- Joins the plastic socket of an above-knee leg prosthesis to the connector below it, and lets the fitter set the leg's rotation and lock it.
- Datum: the face on which the connector's shoulder (35.7 mm across) bears, z = 0, on the stud's axis; z up, x to the back.
- Connector stud: M32 x 1.5, reaching up to z = 10.
- Socket floor: flat at z = 16. From z = 10 up, a 44.3 mm square pocket with 6.15 mm corners surrounds the part.
- Four M6 screws come down through the floor at x, y = ±16 mm and end at z = 10.
- The locking key must reach it from the leg's outer side, below z = 10. It is a left leg, so that side is -y.
- Proof load: 2,490 N with 175 N m of bending, and separately 50 N m of twist.
- Sweat and rain.
- 1,500 a year.

The floor screws reach only 6 mm into the part, so the top is a 6 mm thick flange, 44 mm square, tapped M6 for its full depth. Under 175 N m a pair of screws 32 mm from the other pair pulls 5.5 kN, or 2.7 kN each. That, and sweat, point to hardened stainless 420.

Below the flange the part is a 38 mm ring with a 3 mm wall. The M32 thread runs right through ring and flange. A single 3 mm slit also cuts both, because an uncut flange would keep the ring from closing on the stud. A 16 mm wide lug at the back takes an M5 pinch screw at z = 5, with its head toward the outer side for the key.

It starts as a turned disc; ring, lug and flange are milled from it, and 4.5 mm radii blend the lug into the ring.

The model, in OpenSCAD:

```openscad
// Anchor. Ring and flange are one piece, with a single slit through both.

$fn = 96;

ANCHOR_D = 38;
ANCHOR_RING_H = 10;
ANCHOR_H = 16;
ANCHOR_THREAD = 32;
ANCHOR_SQUARE = 32;
ANCHOR_FLANGE = 44;
ANCHOR_SCREW = 6;
ANCHOR_BLEND = 4.5;
// the lug, its pinch screw and the slit
LUG_W = 16;
LUG_X = 27.5;
PINCH_X = 22.5;
PINCH_D = 5;
PINCH_SEAT_D = 9;
SLIT = 3;
eps = 0.01;

module anchor_screws() {
    for (x = [-1, 1], y = [-1, 1])
        translate([x * ANCHOR_SQUARE / 2, y * ANCHOR_SQUARE / 2, 0])
            children();
}

module anchor_flange() {
    offset(r = (ANCHOR_FLANGE - ANCHOR_SQUARE) / 2)
        square(ANCHOR_SQUARE, center = true);
}

// A circle with a rib toward +x, blended in.
module lugged(diameter, reach, width, blend) {
    offset(r = -blend)
        offset(delta = blend)
            union() {
                circle(d = diameter);
                translate([0, -width / 2])
                    square([reach, width]);
            }
}

// Spot face, clearance hole and thread of a pinch screw whose head lies on that side.
module pinch_holes(z, side) {
    translate([PINCH_X, 0, z])
        rotate([-90 * side, 0, 0]) {
            translate([0, 0, LUG_W / 2])
                cylinder(d = PINCH_SEAT_D, h = 25 - LUG_W / 2);
            cylinder(d = PINCH_D + 0.5, h = 25);
            translate([0, 0, -25])
                cylinder(d = PINCH_D, h = 25 + eps);
        }
}

difference() {
    union() {
        linear_extrude(ANCHOR_RING_H)
            lugged(ANCHOR_D, LUG_X, LUG_W, ANCHOR_BLEND);
        translate([0, 0, ANCHOR_RING_H])
            linear_extrude(ANCHOR_H - ANCHOR_RING_H)
                anchor_flange();
    }
    translate([0, 0, -eps])
        cylinder(d = ANCHOR_THREAD, h = ANCHOR_H + 2 * eps);
    translate([0, -SLIT / 2, -eps])
        cube([LUG_X + 1, SLIT, ANCHOR_H + 2 * eps]);
    pinch_holes(ANCHOR_RING_H / 2, -1);
    translate([0, 0, ANCHOR_RING_H - eps])
        anchor_screws()
            cylinder(d = ANCHOR_SCREW, h = ANCHOR_H);
}
```
